Background: the shaft of a stepping motor whose rotor holds axially magnetised rings, with a brake at the rear. Stations are in mm from the mounting face, positive to the rear.

- Load end: 14 mm across, out to -31, for a 5 x 5 x 20 key to DIN 6885.
- Two bearings of 15 mm bore, at 2 to 13 and 95.5 to 106.5. A circlip holds the first from the front.
- Rotor cores and rings: 20 and 20.2 mm bore, 70 ±0.25 long together, bonded on. The cores have 4 mm wide tabs that reach in to 8.2 mm from the axis.
- A 6 mm spacer between the cores and each bearing. The cores' height must not shift the bearings.
- Brake hub: 12 mm bore, from 143.5 to 159.5, on a 4 x 4 x 14 key, held by a circlip.
- Loads: 220 N across at -15.5, 60 N along, 9 N m at the load end, 12.3 N m at the hub.

A magnetic shaft would short the rings through their bores, so this one is austenitic stainless 303, which also turns well. It is turned from bar, and its seats are ground between centres, true to one axis.

Diameters step up from both ends to the core seat: 14, 15, 19.96, then 15, 14 and 11.98 mm. Every part but the keys therefore slides on from one end or the other. The core seat is 70.5 mm long, from 19 to 89.5. The spacers rest on its shoulders, and 0.5 mm is left for the cores' tolerance. Its 0.04 mm undersize leaves room for adhesive.

The three keyways lie in line, so one set-up mills them all. The long one is 8 mm from the axis at its floor, so it clears the tabs and runs out above the 7.5 mm radius of the bearing journals.

The hub's keyway is the weakest place: a 9.5 mm circle fits inside the section, and 12.3 N m gives 73 MPa there, about half the shear yield.

The part in CadQuery (millimetres):

```python
"""Shaft."""

import math
import cadquery as cq

SHEET = 0.5  # thickness of all laminations
RELIEF_DEPTH = 0.25
PILOT_H = 1.5
BEARING_BORE = 15
BEARING_W = 11
FRONT_BEARING_AT = 2
SHAFT_GROOVE_W = 1.1
FRONT_GROOVE_D, REAR_GROOVE_D = 14.3, 11.5
CORE_SHEETS = 32
CORE_L = CORE_SHEETS * SHEET
MAGNET_L = 3
CORE_BORE = 20
SPACER_L = 6
ROTOR_AT = FRONT_BEARING_AT + BEARING_W + SPACER_L
ROTOR_L = 4 * CORE_L + 2 * MAGNET_L  # the four cores are stacked to height and matched to this +-0.25
CORE_SEAT_L = ROTOR_L + 0.5  # both spacers lie on its shoulders, so the height of the cores moves no bearing
REAR_BEARING_AT = ROTOR_AT + CORE_SEAT_L + SPACER_L
CORE_KEY_W, CORE_KEY_DEPTH = 4, 2
SHAFT_D, SHAFT_OUT = 14, 31
KEYWAY_W, KEYWAY_L, KEYWAY_DEPTH, KEYWAY_FROM_TIP = 5, 20, 3, 3  # DIN 6885
JOURNAL_D = BEARING_BORE + 0.005  # k5
CORE_SEAT_D = CORE_BORE - 0.04  # room for the adhesive
JOURNAL_END = REAR_BEARING_AT + BEARING_W + 1
SHAFT_END = 162.5
CENTRE_D = 3.5  # centre holes
SHAFT_CHAMFER, SHAFT_LEAD_IN = 0.5, 0.3
JOURNAL_CONE = 0.8  # leads each bearing on
BRAKE_HUB_AT, BRAKE_HUB_L, BRAKE_HUB_BORE = 143.5, 16, 12
HUB_SEAT_D = BRAKE_HUB_BORE - 0.02
HUB_KEY = 4
HUB_KEY_L = 14
HUB_KEY_SHAFT = 2.5


def tan(angle):
    return math.tan(math.radians(angle))


def section(corners):
    """Half a section (radius, z), to be revolved about z."""
    return cq.Workplane("XZ").polyline(corners).close()


def ring_section(bore, outside, z0, z1):
    return section([(bore / 2, z0), (outside / 2, z0), (outside / 2, z1), (bore / 2, z1)])


def shaft_steps():
    """Diameter, start and end of each length of the shaft; z = 0 is the mounting face."""
    seat_end = ROTOR_AT + CORE_SEAT_L
    return [(SHAFT_D, -SHAFT_OUT, -PILOT_H), (JOURNAL_D, JOURNAL_CONE - PILOT_H, ROTOR_AT), (CORE_SEAT_D, ROTOR_AT, seat_end), (JOURNAL_D, seat_end, JOURNAL_END),
            (SHAFT_D, JOURNAL_END + JOURNAL_CONE, BRAKE_HUB_AT), (HUB_SEAT_D, BRAKE_HUB_AT, SHAFT_END)]


def shaft_grooves():
    """Diameter and start of the two circlip grooves, and of the grinding reliefs at the shoulders."""
    relief = 2 * RELIEF_DEPTH
    return [(FRONT_GROOVE_D, FRONT_BEARING_AT - SHAFT_GROOVE_W), (REAR_GROOVE_D, BRAKE_HUB_AT + BRAKE_HUB_L),
            (BEARING_BORE - relief, ROTOR_AT - SHAFT_GROOVE_W), (BEARING_BORE - relief, ROTOR_AT + CORE_SEAT_L), (BRAKE_HUB_BORE - relief, BRAKE_HUB_AT)]


def shaft_keyways():
    """Width, length, middle and the floor's distance from the axis: for the load, the cores and the brake hub."""
    return [(KEYWAY_W, KEYWAY_L, KEYWAY_FROM_TIP + KEYWAY_L / 2 - SHAFT_OUT, SHAFT_D / 2 - KEYWAY_DEPTH),
            (CORE_KEY_W, CORE_SEAT_L + 2 * CORE_KEY_W, ROTOR_AT + CORE_SEAT_L / 2, CORE_BORE / 2 - CORE_KEY_DEPTH),
            (HUB_KEY, HUB_KEY_L, BRAKE_HUB_AT + BRAKE_HUB_L / 2, BRAKE_HUB_BORE / 2 - HUB_KEY_SHAFT)]


shaft = section([(0, -SHAFT_OUT), *[(d / 2, z) for d, *ends in shaft_steps() for z in ends], (0, SHAFT_END)]).revolve()
shaft = shaft.faces("<Z or >Z").edges("%CIRCLE").chamfer(SHAFT_CHAMFER)
shaft = shaft.edges(cq.selectors.RadiusNthSelector(-1)).edges(">Z").chamfer(SHAFT_LEAD_IN)  # leads the rotor cores on
for d, z in shaft_grooves():
    shaft = shaft.cut(ring_section(d, d + 2, z, z + SHAFT_GROOVE_W).revolve())
for z, way in ((-SHAFT_OUT, 1), (SHAFT_END, -1)):
    shaft = shaft.cut(section([(0, z), (CENTRE_D / 2, z), (0, z + way * CENTRE_D / 2 / tan(30))]).revolve())
for width, length, middle, floor in shaft_keyways():
    shaft = shaft.cut(cq.Workplane("YZ", origin=(floor, 0, middle)).slot2D(length, width, 90).extrude(KEYWAY_W))

result = shaft
```
